- Two of these, end to end, form the core of a pool robot's floor brush. Positions count from the brush's middle.
- Axle: 10 mm steel, right through. Only its left end has a 3 mm cross hole, at 93.3 mm.
- Bush flanges on the chassis limit the length at 95.5 mm on each side.
- Mat: a soft finned sleeve 182 mm long, with its skin about 3 mm thick and 38 mm in outer radius. It is split along one seam.
- On each side of the seam, 3.2 mm from it, the mat has locking tabs 12 mm long with 2 mm necks, at 25 and 68 mm from the middle in both directions.
- The owner must be able to change the mat with the brush in place.
- Torque: about 0.3 N m, estimated.
- Works under water and must drain when lifted out. 60,000 a year.

Made in one piece, a drum 190 mm long would need a very long core and much draft. Two equal halves come from one mould in glass-filled PP, each drafted toward the middle.

Three jaws on each half reach 2 mm past the middle into the other's gaps. Only one end of the axle has a cross hole, so its pin drives that half and the jaws drive the other. At 0.3 N m they share about 9 N. The pin lies in a slot across the end flange, which every half has, so the halves stay identical.

The drum's outside falls from 35.8 mm radius at the flange to 34.8 in the middle. Its wall is 1.9 mm at the middle and thickens toward the web. A rim of 38 mm radius stops the mat endwise, flush with its skin.

Four slots of 13 x 2.4 mm take the tabs, so the mat pulls off without moving the axle. Twelve 7 mm holes in the end web let water in and out. They are evenly spaced on a radius of 27.8 mm, close to the drum's bore of about 32 mm radius. With the axle level, 2 to 6 ml stays inside, depending on where the brush stops. Four 12 mm holes that reach only 26 mm from the axis would keep 30 to 77 ml, which could only seep out past the mat. Any farther out, the twelve would run into the round of the flange's recess, where the mould closes less cleanly than on the flat.

CAD program (CadQuery, mm):

```python
"""Brush roller. One half. The halves mesh in the middle of the axle, and a pin drives the left one."""

import math
import cadquery as cq

WALL = 2.5  # of the mouldings that don't name their own
DRAFT = 1
FINE_DRAFT = 0.6  # on ribs, bores and deep walls
ROUND = WALL / 2  # in the corners where walls meet
AXLE_D = 10
PIN_D = 3
FIT = 0.1  # play of a moulded or sintered bore on its shaft
BRUSH_HALF = 91
MAT_R = 38
MAT_LOCKS = (25, 68)  # tabs under both ends of the mat, which are pushed through the roller
MAT_LOCK = (12, 2, 3.6, 3.2)  # length, thickness of neck and heel, distance from the seam
ROLLER_R = 35.8  # at its outer end
ROLLER_END = 95
ROLLER_JAWS = (3, 2)  # where the halves mesh: number, reach past the middle


def lean(height, degrees=DRAFT):
    return height * math.tan(math.radians(degrees))


def polar(radius, degrees):
    return radius * math.cos(math.radians(degrees)), radius * math.sin(math.radians(degrees))


def roller_r(z):
    return ROLLER_R - lean(BRUSH_HALF - z, FINE_DRAFT)


def roller_bore(z):
    return roller_r(0) - 1.9 - lean(z, 0.7)


def lock_slots(reach):
    """Where the mat's tabs pass through one half of the roller."""
    length, neck, _, offset = MAT_LOCK
    return (
        cq.Workplane("YZ", origin=(ROLLER_R - 5, 0, 0))
        .pushPoints([(y, z) for z in MAT_LOCKS for y in (offset, -offset)])
        .rect(neck + 0.4, length + 1)
        .extrude(reach - (ROLLER_R - 5))
    )


hub, web, (jaws, reach) = AXLE_D / 2 + 2.6, ROLLER_END - 7, ROLLER_JAWS

roller = (
    cq.Workplane("XZ")
    .polyline([
        (roller_r(-reach), -reach),
        (ROLLER_R, BRUSH_HALF),
        (MAT_R, BRUSH_HALF),
        (MAT_R, BRUSH_HALF + 2),
        (ROLLER_R - 1, ROLLER_END),
        (ROLLER_R - 3, ROLLER_END),
        (ROLLER_R - 3.2, BRUSH_HALF - 0.4),
        (hub + 1, BRUSH_HALF - 0.4),
        (hub + 0.8, ROLLER_END),
        (AXLE_D / 2 + 0.5, ROLLER_END),
        ((AXLE_D + FIT) / 2, ROLLER_END - 0.5),
        ((AXLE_D + FIT) / 2, web - 4),
        (AXLE_D / 2 + 0.25, web - 20),
        (AXLE_D / 2 + 0.8, web - 21),
        (hub - 0.3, web - 21),
        (hub, web),
        (roller_bore(web), web),
        (roller_bore(-reach), -reach),
    ])
    .close()
    .revolve(360, (0, 0, 0), (0, 1, 0))
)
# the corners on both sides of the web
roller = (
    roller.edges("%CIRCLE")
    .filter(lambda e: web - 1 < e.Center().z < BRUSH_HALF - 0.2)
    .fillet(ROUND)
)

# gaps for the other half's jaws
gap = (
    cq.Workplane("XY", origin=(0, 0, reach + 0.1))
    .polyline([polar(r, a) for r, a in ((20, -0.05), (50, -0.05), (50, 180 / jaws + 0.05), (20, 180 / jaws + 0.05))])
    .close()
    .extrude(-2 * reach - 1, taper=-DRAFT)
)
for i in range(jaws):
    roller = roller.cut(gap.rotate((0, 0, 0), (0, 0, 1), i * 360 / jaws))

# for the cross pin, right through the flange
pin_slot = (
    cq.Workplane("YZ")
    .polyline([
        (PIN_D / 2 + 0.05, BRUSH_HALF),
        (PIN_D / 2 + 0.15, ROLLER_END),
        (-PIN_D / 2 - 0.15, ROLLER_END),
        (-PIN_D / 2 - 0.05, BRUSH_HALF),
    ])
    .close()
    .extrude(40, both=True)
)
roller = roller.cut(pin_slot)

# it floods and drains here, so they lie close to the bore
drain = cq.Solid.makeCone(7 / 2, 7 / 2 - lean(6), 6)
drains = (
    cq.Workplane("XY", origin=(0, 0, web - 1))
    .polarArray(27.8, 15, 360, 12)
    .eachpoint(lambda loc: drain.moved(loc), True)
)
roller = roller.cut(drains)

roller = roller.cut(lock_slots(MAT_R))

result = roller
```
